We need a holder for the ball bearing at each end of a lawn mower's cutting reel. It sits on the inner face of a 3 mm steel side plate, which has a 26 mm hole for the shaft.

Measure from that face, on the reel axis. The bearing is 32 mm across and 9 mm wide, and lies from 1.2 to 10.2 mm. A wave spring, 31.7 mm across, fills the 1.2 mm behind it. The bearing is already on the shaft when the plate slides on with your part fitted, so the inner end must be open. The outer ring must be able to slide under the spring.

Radial load is up to 400 N. Close to the plate, a moving lug comes to 35 mm from the axis. The blades start 27 mm from the plate. Expect dust and damp grass. We'll use 60,000 a year.

The bearing enters from the open end, so this is a collar with a flange and no bottom. I draw it from 1.5 mm DC01 steel, trim off the cup's bottom and grind the bore, which measures 32.01 mm on the zinc-plated part for a sliding fit. A turned ring would waste most of its bar.

The collar is 10.5 mm high and just covers the bearing. Its mouth at the plate has a 3 mm radius from drawing, so the bearing is held over the 7.2 mm beyond that. The pressure is 400 / (32 × 7.2) = 1.7 MPa.

The flange is 64 mm across, which stays 3 mm inside the lug's path. Three 4 mm rivets on a 25 mm radius hold it, with their heads clear of the collar's root. They see 400 / (3 × 12.6) = 11 MPa in shear.

CAD program (FreeCAD, mm):

```python
"""Bearing housing."""

import math

import FreeCAD as App
import Part
from FreeCAD import Vector

BEARING_D = 32
HOUSING_BORE = BEARING_D + 0.01
HOUSING_R = 32
HOUSING_L = 10.5
HOUSING_T = 1.5
RIVET_R = 25
RIVET_HOLE = 4.1
BEND_R = 3  # on the bore side, where the sleeve meets the flange

bore_r = HOUSING_BORE / 2
bend_x = bore_r + BEND_R  # centre of both bend arcs, at height BEND_R
outer_bend_r = BEND_R - HOUSING_T
diagonal = math.sqrt(0.5)

# Flange and sleeve, turned about z
flange = Part.makePolygon([
    Vector(bend_x, 0, 0),
    Vector(HOUSING_R, 0, 0),
    Vector(HOUSING_R, 0, HOUSING_T),
    Vector(bend_x, 0, HOUSING_T),
])
outer_bend = Part.Arc(
    Vector(bend_x, 0, HOUSING_T),
    Vector(bend_x - outer_bend_r * diagonal, 0, BEND_R - outer_bend_r * diagonal),
    Vector(bore_r + HOUSING_T, 0, BEND_R),
).toShape()
sleeve = Part.makePolygon([
    Vector(bore_r + HOUSING_T, 0, BEND_R),
    Vector(bore_r + HOUSING_T, 0, HOUSING_L),
    Vector(bore_r, 0, HOUSING_L),
    Vector(bore_r, 0, BEND_R),
])
inner_bend = Part.Arc(
    Vector(bore_r, 0, BEND_R),
    Vector(bend_x - BEND_R * diagonal, 0, BEND_R - BEND_R * diagonal),
    Vector(bend_x, 0, 0),
).toShape()
profile = Part.Wire(flange.Edges + [outer_bend] + sleeve.Edges + [inner_bend])
housing = Part.Face(profile).revolve(Vector(0, 0, 0), Vector(0, 0, 1), 360)

# Rivet holes through the flange
rivet_holes = []
for i in range(3):
    angle = math.radians(i * 120)
    position = Vector(RIVET_R * math.cos(angle), RIVET_R * math.sin(angle), -1)
    rivet_holes.append(Part.makeCylinder(RIVET_HOLE / 2, HOUSING_T + 2, position))

result = housing.cut(rivet_holes)
Part.show(result)
```
